Job: take 4.3 N m from a motor's rotor hub to a belt pulley, at up to 8,400 rpm, outdoors. Zero is the motor's mounting face.

In front, the pulley has a 10 mm bore and may sit anywhere up to 30 mm out. Its set screw wants a flat 0.5 mm deep over the last 20 mm. The belt pulls 400 N sideways at 15 mm.

Behind, 10 mm bearings sit from 2.8 to 12.8 mm and from 41.5 to 46.5 mm. They must go on by hand force, since pressing would mark the balls. A DIN 471 circlip, 10 x 1, holds them, with its front face 1.3 mm deep. A shim, nominally 0.5 mm thick, lies between circlip and bearings, and another between bearings and hub, with 0.1 mm of end play.

The hub has an 8 mm H7 bore from 47.1 to 64 mm and must stop at its front face. It has a 2 x 2 x 12 key, centred 55.5 mm deep in line with the flat, and two M4 set screws at 58.2 mm, square to the key. 5,000 a year.

Bearings that slide on and still run true need a ground 10 mm surface. It is ground to g5, 5 to 11 µm under size. The usual h5 would not ensure hand force: a normal bearing's bore is up to 8 µm under size, so a full-size shaft would be 8 µm tight in it. With g5 it is at most 3 µm tight and mostly loose, so a weak retaining compound keeps the rings from creeping. Rain rules out plain steel, so this is stainless 420, turned and milled from bright bar, hardened, then ground.

Leaving notches aside, bending is worst at the middle of the front bearings: 400 N x 22.8 mm over 98 mm³ gives 93 MPa. At the circlip groove, 9.6 mm across, it is 80 MPa before the notch effect. The groove's sharp corners can treble that to 240 MPa, which makes it the shaft's weakest place. Hardened 420, with a tensile strength of about 1,500 MPa, endures some 600 MPa when dry. Rain can bring that down to some 250 MPa, which leaves almost no margin over 240 MPa. But the 400 N come only for seconds at a time. The 200 N of lasting torque make half the stress, 120 MPa, so the groove holds in the wet too.

Behind the bearings the shaft steps down to 8.03 mm for a press fit, and the step stops the hub at 47.1 mm. A relief 0.2 mm deep lets the grinding wheel run out there. The key seat is 1.2 mm deep. Even if only the 5.6 mm circle below it carried the torque, the stress would be 125 MPa.

Two flats, 3.5 mm from the axis, give the set screws a square footing. Their ends run out in curves instead of sharp steps. The whole shaft is 94 mm long.

The part in CadQuery (millimetres):

```python
"""Shaft."""

import cadquery as cq

BODY_L = 64  # from the mounting face to the rear end of hub and shaft
BEARING_BORE = 10
SHIM_T = 0.5
CLIP_T, CLIP_GROOVE_D, CLIP_GROOVE_W = 1, 9.6, 1.1  # DIN 471, 10 x 1
KEY_W = 2
KEY_L = 12
KEY_SUNK = 1.2
FRONT_BEARING_Z = -2.8
TUBE_END_Z = -46.5
RELIEF_W, RELIEF_DEPTH = 1, 0.2  # at the shaft's shoulder
HUB_BORE = 8
END_PLAY = 0.1  # set last, from outside, with the shim under the circlip
HUB_Z = TUBE_END_Z - SHIM_T - END_PLAY
SET_SCREW_Z = -58.2
SHAFT_D, SHAFT_OUT, TIP_CHAMFER = BEARING_BORE, 30, 0.7  # g5, so that it goes into every bearing by hand
SEAT_D = HUB_BORE + 0.03  # pressed into the hub until the shaft's shoulder meets the hub's nose
KEY_Z, KEY_FLOOR_R = -55.5, HUB_BORE / 2 - KEY_SUNK
FLAT_L, FLAT_R = 20, 4.5
SET_FLAT_L, SET_FLAT_R, SET_FLAT_END_R = 5, 3.5, 2.5
CLIP_Z = FRONT_BEARING_Z + SHIM_T

shaft = (
    cq.Workplane("XZ")
    .polyline([
        (0, SHAFT_OUT),
        (0, -BODY_L),
        (SEAT_D / 2, -BODY_L),
        # Relief for the grinding wheel at the shoulder
        (SEAT_D / 2, HUB_Z - RELIEF_W),
        (SEAT_D / 2 - RELIEF_DEPTH, HUB_Z - RELIEF_W),
        (SEAT_D / 2 - RELIEF_DEPTH, HUB_Z),
        (SHAFT_D / 2, HUB_Z),
        # Groove for a DIN 471 circlip, which bears on its front flank
        (SHAFT_D / 2, CLIP_Z + CLIP_T - CLIP_GROOVE_W),
        (CLIP_GROOVE_D / 2, CLIP_Z + CLIP_T - CLIP_GROOVE_W),
        (CLIP_GROOVE_D / 2, CLIP_Z + CLIP_T),
        (SHAFT_D / 2, CLIP_Z + CLIP_T),
        (SHAFT_D / 2, SHAFT_OUT),
    ])
    .close()
    .revolve(360, (0, 0), (0, 1))
    .faces("<Z or >Z")
    .edges()
    .chamfer(TIP_CHAMFER)
)

# Flat for the pulley
shaft = shaft.cut(
    cq.Workplane("YZ", origin=(FLAT_R, 0, SHAFT_OUT - FLAT_L / 2))
    .rect(SHAFT_D, FLAT_L)
    .extrude(SHAFT_D)
)

# Seat for the hub's key
shaft = shaft.cut(
    cq.Workplane("YZ", origin=(KEY_FLOOR_R, 0, KEY_Z))
    .slot2D(KEY_L, KEY_W, 90)
    .extrude(KEY_W)
)

# Flats for the hub's set screws, which run out at both ends
shaft = shaft.cut(
    cq.Workplane("YZ")
    .pushPoints([(side * (SET_FLAT_R + SET_FLAT_END_R), SET_SCREW_Z) for side in (1, -1)])
    .slot2D(SET_FLAT_L + 2 * SET_FLAT_END_R, 2 * SET_FLAT_END_R, 90)
    .extrude(SHAFT_D, both=True)
)

result = shaft
```
